- Piston for a 25 H8 pneumatic bore, double-acting, up to 10 bar.
- Datum: its rear face. The front clamp face is 12.5 mm ahead.
- It carries a split wear ring (24.88 x 22.6 x 3.2), a seal for a 19.6 mm root (2.1 wide) and a ring magnet (22 x 16 x 3).
- In front, a sleeve with a 22 mm flange clamps on and traps the magnet, which must not be squeezed.
- At the rear, a nut with a 19.8 mm flange, 2.5 mm thick, must end flush with the datum.
- Through the middle: a 7.97 mm rod stub, sealed by an O-ring 8 x 1.
- Clamping 2.5 kN, end-stop blows 2.6 kN.
- 1,500 a year, -10 to 60 °C.

Three rings and two clamped neighbours have to fit in 12.5 mm. The piston is turned from 6061-T6, with outside, grooves and bore in one chucking, so the seal groove runs true to the rod.

The body is 24.7 mm, 0.15 mm clear of the bore all round. The wear ring has only 0.06 mm, so it touches first. From the rear come the wear ring's groove, 3.4 mm wide, and the seal's, 2.4 mm, with 1.2 mm lands.

In front, a 15.9 mm boss stands 3.1 mm high inside the 3 mm magnet. The sleeve clamps the boss and leaves the magnet 0.1 mm free. A 9.6 x 1.3 mm recess in the boss takes the O-ring.

A 20 mm recess, 2.5 mm deep, sinks the nut's flange. It leaves 1.3 mm of wall under the wear ring's groove.

CAD program (FreeCAD, mm):

```python
"""Piston."""

import FreeCAD as App
import Part
from FreeCAD import Vector

BORE = 25
BREAK = 0.3  # broken edges and lead-ins
STUB_M = 8
PISTON_D, LAND = 24.7, 1.2
WEAR_ROOT = 22.6
WEAR_GROOVE = 3.4
SEAL_ROOT, SEAL_GROOVE = 19.6, 2.4
MAGNET_BORE = 16
MAGNET_T = 3
MAGNET_PLAY = 0.1
NUT_RECESS_D, NUT_RECESS = 20, 2.5
PISTON_GASKET_D, PISTON_GASKET_W = 9.6, 1.3  # room of the 8 x 1 O-ring
WEAR_Z = LAND
SEAL_Z = WEAR_Z + WEAR_GROOVE + LAND
MAGNET_Z = SEAL_Z + SEAL_GROOVE + LAND
PISTON_L = MAGNET_Z + MAGNET_T + MAGNET_PLAY


def half_section(*points):
    """The half section of a round piece, from (diameter, z) corners."""
    corners = [Vector(d / 2, 0, z) for d, z in points]
    return Part.Face(Part.makePolygon(corners + corners[:1]))


def revolved(section):
    return section.revolve(Vector(0, 0, 0), Vector(0, 0, 1), 360)


def lead_in(d, z, edge=BREAK):
    return Part.makeCone(d / 2, d / 2 + edge, edge, Vector(0, 0, z - edge))


def ring_groove(root, z, width, outer):
    return revolved(half_section((root, z), (outer, z), (outer, z + width), (root, z + width)))


PISTON_OUTSIDE = [(MAGNET_BORE - MAGNET_PLAY - 2 * BREAK, PISTON_L), (MAGNET_BORE - MAGNET_PLAY, PISTON_L - BREAK), (MAGNET_BORE - MAGNET_PLAY, MAGNET_Z),
                  (PISTON_D - 2 * BREAK, MAGNET_Z), (PISTON_D, MAGNET_Z - BREAK), (PISTON_D, BREAK), (PISTON_D - 2 * BREAK, 0)]
PISTON_GROOVES = [(SEAL_ROOT, SEAL_Z, SEAL_GROOVE), (WEAR_ROOT, WEAR_Z, WEAR_GROOVE)]

piston = revolved(half_section((0, PISTON_L), *PISTON_OUTSIDE, (0, 0)))
for groove in PISTON_GROOVES:
    piston = piston.cut(ring_groove(*groove, BORE))
gasket_z = PISTON_L - PISTON_GASKET_W
piston = piston.cut(Part.makeCylinder(PISTON_GASKET_D / 2, PISTON_GASKET_W, Vector(0, 0, gasket_z)))
piston = piston.cut(Part.makeCylinder(STUB_M / 2, PISTON_L))
piston = piston.cut(lead_in(STUB_M, gasket_z))
piston = piston.cut(Part.makeCylinder(NUT_RECESS_D / 2, NUT_RECESS))

result = piston.removeSplitter()
Part.show(result)
```
